The front wall of a small walking robot's hull carries a radio receiver board and two groups of air louvres, and needs a hood that keeps wet snow off them yet lets warm air and water out; we need 30 a year. Measured from the wall's face and the middle of the hull's bottom edge, the board stands 5.1 mm out, is 44 mm wide and lies at heights of 12 to 30 mm; the louvres lie 23 to 32 mm to each side at heights of 24 to 33 mm, and the wall has 1.9 mm pilot holes, 5 mm deep with the bosses behind it, 33 mm to each side at height 11 mm. Brackets stand on the wall from 40 mm to each side and overhang from 12 mm out, the wall ends at 39.6 mm under a deck's edge that juts out 0.5 mm, and two cross bars 14 mm out stay in place when the hood is lifted off past the board.

The hood has to cover the board and louvres, drain, and come off behind the bars. It is a PETG print, laid face down so that the visible side is smooth and the hollow needs no support.

It is 78 mm wide, 36 mm high and 10 mm deep, which leaves 4 mm to the bars. That is enough to draw it 1 mm forward, clear of the deck's edge, before it is lifted. Walls are 1.4 mm, and the inside follows the outer chamfer at 45° so that the wall stays as thick there.

The bottom is open over 46 mm, to a depth of 5.6 mm. That passes the receiver with 1 mm at each end and 1.5 mm in front (0.5 mm, and the 1 mm by which it is drawn forward) as the hood moves up, and it is also the way out for air and water.

Two full-depth bosses take the screws. Their heads are sunk 5 mm, so a 9.5 mm screw still has 4.5 mm in the wall.

The model, in FreeCAD:

```python
"""Front cover."""

import math
import FreeCAD as App
import Part
from FreeCAD import Vector

SMALL = {"clear": 2.5, "head": 4.8}  # thread-forming screw 2.2
TUB_Z = 52
TUB_WALL = 1.4
COVER_Y, COVER_Z, COVER_DEPTH, COVER_CHAMFER, COVER_EDGE, COVER_SCREW = 39, (53, 89), 10, 4, 2.2, (33, 63)
COVER_SINK = 5
PCB_T = 1.6
RECEIVER = (44, 18, 3.5, 38)
X = Vector(1, 0, 0)
SIDES = (-1, 1)


def bevelled(width, height, bevel, x, z):
    """A rectangle with bevelled corners, across the x axis and centred on y = 0 and z."""
    w, h = width / 2, height / 2
    points = [
        (w, h - bevel), (w - bevel, h), (bevel - w, h), (-w, h - bevel),
        (-w, bevel - h), (bevel - w, -h), (w - bevel, -h), (w, bevel - h),
    ]
    return Part.makePolygon([Vector(x, py, z + pz) for py, pz in points + points[:1]])


width, height, mid = 2 * COVER_Y, COVER_Z[1] - COVER_Z[0], sum(COVER_Z) / 2 - TUB_Z
cover = Part.Face(bevelled(width, height, COVER_CHAMFER, 0, mid)).extrude(X * COVER_DEPTH)
cover = cover.makeChamfer(COVER_EDGE, [e for e in cover.Edges if e.BoundBox.XMin > COVER_DEPTH - 0.01])

# the hollow narrows at 45 degrees over its last TUB_WALL
inner_width, inner_height, inner_bevel = width - 2 * TUB_WALL, height - 2 * TUB_WALL, COVER_CHAMFER - 0.6
floor = COVER_DEPTH - TUB_WALL
hollow = Part.Face(bevelled(inner_width, inner_height, inner_bevel, 0, mid)).extrude(X * (floor - TUB_WALL))
narrowing = Part.makeLoft([
    bevelled(inner_width, inner_height, inner_bevel, floor - TUB_WALL, mid),
    bevelled(inner_width - 2 * TUB_WALL, inner_height - 2 * TUB_WALL,
             inner_bevel - (2 - math.sqrt(2)) * TUB_WALL, floor, mid),
], True, True)
cover = cover.cut(hollow).cut(narrowing)

for k in SIDES:
    at = Vector(COVER_DEPTH, k * COVER_SCREW[0], COVER_SCREW[1] - TUB_Z)
    cover = cover.fuse(Part.makeCylinder(7.6 / 2, COVER_DEPTH - 1, at - X, -X)).removeSplitter()
    cover = cover.cut(Part.makeCylinder(SMALL["clear"] / 2, COVER_DEPTH, at, -X))
    cover = cover.cut(Part.makeCylinder(SMALL["head"] / 2, COVER_SINK, at, -X))

# open underneath, so that it lifts past the receiver with the cross bars in place
across, depth = RECEIVER[0] + 2, PCB_T + RECEIVER[2] + 0.5
cover = cover.cut(Part.makeBox(depth, across, mid, Vector(0, -across / 2, 0)))

result = cover.removeSplitter()
Part.show(result)
```
